Floor of a riveted outdoor box that holds a winch, electronics and a landing pad. 100 a year. Datum: centre of its underside; x across, y rearward, mm.
- Walls 1.5 thick, outer faces x±277, y±462, corners cut 58. Beyond y±380 the end walls lap inside the side walls. Rivets (4 mm) 14 up: sides y0/±120/±240/±360, ends x±65/±195.
- Rivets through the floor: x0/±120/±240, y-263; x±178, y0/±200.
- M5 clearance: x±124, y130/260/390; x±20, y-215/±70; x±178, y±70; x±170/±235, y264; x±228, y-388/-302; x-90/190, y-413/-303; x-170, y-417/-367/-336/-300.
- M5 threads: x±252, y0/±160. M4 threads: x±252, y±370.
- M8 clearance: x±70/±110, y±70; x±124, y160/360. M8 rivet nuts (11 hole): x±252, y±230.
- M5 earth studs: (-226, -430), (-170, 430). The walls take their earth through the floor.
- Rain must leave behind y-250.
- Up to 35 kg hangs from it when lifted.

The floor has to join four walls and carry everything between them, so I make it a shallow tray: 1.5 mm 5052, laser-cut, with four lips folded up and powder coated. The earth studs' seats and the lips' outer faces are masked from the coat, which would otherwise cut the walls off from earth. The lips stand 24 mm high, which leaves 10 mm of metal above the rivet line. They lie just inside the walls, and stop short of the walls' laps and the cut corners, so no two bends meet.

Lifted, 35 kg hang on 22 sill rivets, about 16 N each on average.

A thread cut in 1.5 mm sheet would have under two turns of M5, so the M4 and M5 threads are clinch nuts, in 5.4 and 6.4 mm holes. All holes come off the laser in the same cut, which keeps every neighbour's position true to one datum. Ten 8 mm drains lie in the wet middle and rear. The front part has none, since it stays dry.

The part in CadQuery (millimetres):

```python
"""Floor. The origin lies 10 below the centre of its underside."""

import math

import cadquery as cq

SIDES = (-1, 1)
CLEAR = {5: 5.5, 8: 9}  # ISO 273 medium
CLINCH_HOLE = {4: 5.4, 5: 6.4}  # self-clinching nuts
RIVET_HOLE = 4.1
STUD_D = 5
RIVET_NUT_HOLE = 11
T, BEND_R = 1.5, 1.5  # skin and its inner bend radius
HALF_W, HALF_L, CORNER = 277, 462, 58
FOOT_H, FOOT_X, FOOT_Y = 10, 252, 370
FLOOR = FOOT_H + T
FLOOR_RAIL_PITCH = 160
VEHICLE_Y = 230
BASE_BOLT_X = 110
BULKHEAD_Y = 250
LAP_Y = 380
FLOOR_LIP, FLOOR_RIVET_Z = 24, 24
DUCT_X = 190
TRAY_X = 215
TRAY_LEG_Y = -345
TRAY_LEG_W = 110
WINCH_FRONT = 110
WINCH_REAR = 410
WINCH_SCREW_X = 124
WINCH_Y = (WINCH_FRONT + WINCH_REAR) / 2
WINCH_SCREW_PITCH = 130
WINCH_BOLT_PITCH = 200
PAD_POST_XY = 70
UNITS = {"Tether supply": (280, 110), "Mains filter": (0, 50), "Contactor": (0, 36)}  # screw patterns


def pattern(w, h, centre=(0, 0)):
    return [(centre[0] + x, centre[1] + y) for x in sorted({-w / 2, w / 2}) for y in sorted({-h / 2, h / 2})]


def both_sides(half):
    return half + [(-x, y) for x, y in half[::-1]]


SIDE_SILL = [(k * 120, FLOOR_RIVET_Z) for k in range(-3, 4)]
END_SILL = [(k * 130 - 195, FLOOR_RIVET_Z) for k in range(4)]
DUCT_FOOT_X = DUCT_X - 12
DUCT_FOOT_RIVETS = [(s * DUCT_FOOT_X, k * 200) for s in SIDES for k in (-1, 0, 1)]
BULKHEAD_RIVETS = [(k * 120, -BULKHEAD_Y - 13) for k in range(-2, 3)]
FEET = pattern(2 * FOOT_X, 2 * FOOT_Y)
VEHICLE_INSERTS = pattern(2 * FOOT_X, 2 * VEHICLE_Y)
RAIL_FEET = [(s * FOOT_X, k * FLOOR_RAIL_PITCH) for s in SIDES for k in (-1, 0, 1)]
UNIT_AT = {"Tether supply": (50, -358), "Mains filter": (-170, -392), "Contactor": (-170, -318)}
TRAY_FEET = pattern(2 * TRAY_X + 26, TRAY_LEG_W - 24, (0, TRAY_LEG_Y))
WINCH_FEET = [(s * WINCH_SCREW_X, WINCH_Y + k * WINCH_SCREW_PITCH) for s in SIDES for k in (-1, 0, 1)]
WINCH_BOLTS = pattern(2 * WINCH_SCREW_X, WINCH_BOLT_PITCH, (0, WINCH_Y))
GUIDE_FEET = [(s * 20, y) for y in (-215, -PAD_POST_XY, PAD_POST_XY) for s in SIDES]
DUCT_FEET = pattern(2 * DUCT_FOOT_X, 2 * PAD_POST_XY)
REAR_BULKHEAD_FEET = [(s * x, BULKHEAD_Y + 14) for s in SIDES for x in (170, 235)]
EARTH_XY = (-226, -430)
FLOOR_EARTHS = [EARTH_XY, (-170, 430)]
PAD_POSTS = pattern(2 * PAD_POST_XY, 2 * PAD_POST_XY)
FLOOR_UNIT_SCREWS = [p for n in UNITS for p in pattern(*UNITS[n], UNIT_AT[n])]
FLOOR_SCREWS = GUIDE_FEET[:2] + REAR_BULKHEAD_FEET
BASE_FEET, BASE_BOLTS = GUIDE_FEET[2:] + DUCT_FEET, pattern(2 * BASE_BOLT_X, 2 * PAD_POST_XY)
DRY_BAY_SCREWS = TRAY_FEET + FLOOR_UNIT_SCREWS


def fold(plane, edge, width, leg, t=T, r=BEND_R):
    """An upward flange with its bend. edge: distance of its outer face from the centre."""
    out = r + t
    x, z = edge - out, FOOT_H + out  # bend axis
    k = math.sqrt(0.5)
    return (
        cq.Workplane(plane)
        .moveTo(x, z - out)
        .threePointArc((x + out * k, z - out * k), (edge, z))
        .lineTo(edge, FOOT_H + leg)
        .lineTo(edge - t, FOOT_H + leg)
        .lineTo(edge - t, z)
        .threePointArc((x + r * k, z - r * k), (x, z - r))
        .close()
        .extrude(width / 2, both=True)
    )


x, y = HALF_W - T - BEND_R - T, HALF_L - T - BEND_R - T
cut = HALF_W + HALF_L - CORNER - 2.8
floor = (
    cq.Workplane("XY", origin=(0, 0, FOOT_H))
    .polyline(both_sides([(cut - y, -y), (x, x - cut), (x, cut - x), (cut - y, y)]))
    .close()
    .extrude(T)
)

side_lip = fold("XZ", HALF_W - T, 2 * LAP_Y - 8, FLOOR_LIP)
end_lip = fold("YZ", HALF_L - T, 2 * (HALF_W - CORNER) - 16, FLOOR_LIP)
for lip in (side_lip, end_lip):
    floor = floor.union(lip).union(lip.rotate((0, 0, 0), (0, 0, 1), 180))

# sill rivets, through both opposite flanges
floor = (
    floor.copyWorkplane(cq.Workplane("YZ", origin=(HALF_W, 0, 0)))
    .pushPoints(SIDE_SILL)
    .hole(RIVET_HOLE)
    .copyWorkplane(cq.Workplane("XZ", origin=(0, -HALF_L, 0)))
    .pushPoints(END_SILL)
    .hole(RIVET_HOLE)
)

floor = (
    floor.copyWorkplane(cq.Workplane("XY", origin=(0, 0, FLOOR)))
    .pushPoints(DUCT_FOOT_RIVETS + BULKHEAD_RIVETS)
    .hole(RIVET_HOLE)
    .pushPoints(WINCH_FEET + FLOOR_SCREWS + BASE_FEET + DRY_BAY_SCREWS)
    .hole(CLEAR[5])
    .pushPoints(FLOOR_EARTHS)
    .hole(STUD_D)
    .pushPoints(FEET)
    .hole(CLINCH_HOLE[4])
    .pushPoints(RAIL_FEET)
    .hole(CLINCH_HOLE[5])
    .pushPoints(PAD_POSTS + BASE_BOLTS + WINCH_BOLTS)
    .hole(CLEAR[8])
    .pushPoints(VEHICLE_INSERTS)
    .hole(RIVET_NUT_HOLE)
    .pushPoints(pattern(290, 200) + pattern(460, 200) + [(0, 300), (0, 430)])
    .hole(8)  # drains
)

result = floor
```
